This panel closes the upper right side of a coating machine, where finished boards leave. Datum: middle of its lower edge, on the outer face; y to the rear, z up; mm.

- Frame posts: 60 wide, centred at y ±540, M5 threads at y ±527, z 64, 424 and 774
- Neighbouring skins leave 1081 of width and 841 of height, from z -2 to 839
- A roof rail runs 21.5 inside the outer face, near the top
- Boards pass at z 84, with parts 80 tall; the panel below has an opening from y -400 to 140 that continues here
- A strip curtain hangs inside on five M4 studs, 135 apart about y -130, at z 198
- Two stiffeners, 920 long, are joined on inside at z 214 and 634
- A moving bridge passes 10 inside the outer face, its foot at z 389 to 405 and its cable carrier at z 274 to 429; people lean on the panel
- Quantity: 300 a year

Large, flat and full of simple cut-outs, this is a job for laser and press brake. I use 1.5 mm DC01, 1079 mm wide and 838.5 mm high.

The stiffeners hold the middle off the bridge, but the top edge would still give way when someone leans on it. I fold it inward by 16 mm, which passes the roof rail with about 5 mm to spare and lies some 400 mm above the bridge's cable carrier. The fold is only 1014 mm long, so that it ends 3 mm short of each post. Beside it the sheet lies flat on the posts, where six 6.6 mm holes take the screws.

The board opening is a notch in the lower edge, 540 mm wide and 184 mm high. That leaves 100 mm above the board's plane for parts 80 mm tall. The five stud holes lie 14 mm above the notch, close enough for the curtain to cover its edge.

The panel is powder coated after the stiffeners are welded on.

The model, in CadQuery:

```python
"""Right side panel."""

import cadquery as cq


def pair(u, v=0):
    return [(-u, v), (u, v)]


def row(count, pitch, about=0):
    return [about + (k - (count - 1) / 2) * pitch for k in range(count)]


SKIN = 1.52
CLEAR = {3: 3.4, 4: 4.5, 5: 5.5, 6: 6.6, 8: 9, 10: 11}
STUD_HOLE = 4
HEIGHT = 1675
SEAM = 815
GAP = 2
ROOF_LIP = 20
HOOD_Z = (SEAM + GAP / 2, HEIGHT - ROOF_LIP - 0.5)
OPENING_Y, OPENING_Z = (-400, 140), (800, 1000)  # the board's way through the sides, which the line's next machines close
CURTAIN_STUD_Z = 1014
PANE_STUD_ROW = row(5, 135)
TUBE = 60
FRAME_Y = 570
HOOD_SCREW_Z = (880, 1240, 1590)
SKIN_SCREW_Y = 13


def lower(points, by, across=0):
    return [(u - across, v - by) for u, v in points]


def middle(between):
    return sum(between) / 2


def size_of(between):
    return between[1] - between[0]


SIDE_W = 2 * (FRAME_Y - TUBE / 2 - 0.5)
SIDE_SCREW = FRAME_Y - TUBE / 2 - SKIN_SCREW_Y
UPPER_SIDE_SCREWS = [p for z in HOOD_SCREW_Z for p in pair(SIDE_SCREW, z)]
CURTAIN_STUDS = [(middle(OPENING_Y) + u, CURTAIN_STUD_Z) for u in PANE_STUD_ROW]

top, lip = size_of(HOOD_Z), 16
skin_height = top - 2 * SKIN - 1
opening_height = OPENING_Z[1] - HOOD_Z[0]

# Folded sheet; the bend has an inside radius of SKIN
flange = (
    cq.Workplane("XZ")
    .moveTo(0, top - 50)
    .lineTo(0, top - 2 * SKIN)
    .tangentArcPoint((-2 * SKIN, top), relative=False)
    .lineTo(-lip, top)
    .lineTo(-lip, top - SKIN)
    .lineTo(-2 * SKIN, top - SKIN)
    .tangentArcPoint((-SKIN, top - 2 * SKIN), relative=False)
    .lineTo(-SKIN, top - 50)
    .close()
    .extrude(FRAME_Y - TUBE - 3, both=True)
)

panel = (
    cq.Workplane("YZ")
    .moveTo(0, skin_height / 2)
    .rect(SIDE_W, skin_height)
    .extrude(-SKIN)
    .union(flange)
    .moveTo(middle(OPENING_Y), opening_height / 2)
    .rect(size_of(OPENING_Y), opening_height)
    .cutBlind(-SKIN)
    .pushPoints(lower(UPPER_SIDE_SCREWS, HOOD_Z[0]))
    .hole(CLEAR[6], SKIN)
    .pushPoints(lower(CURTAIN_STUDS, HOOD_Z[0]))
    .hole(STUD_HOLE, SKIN)
)

result = panel
```
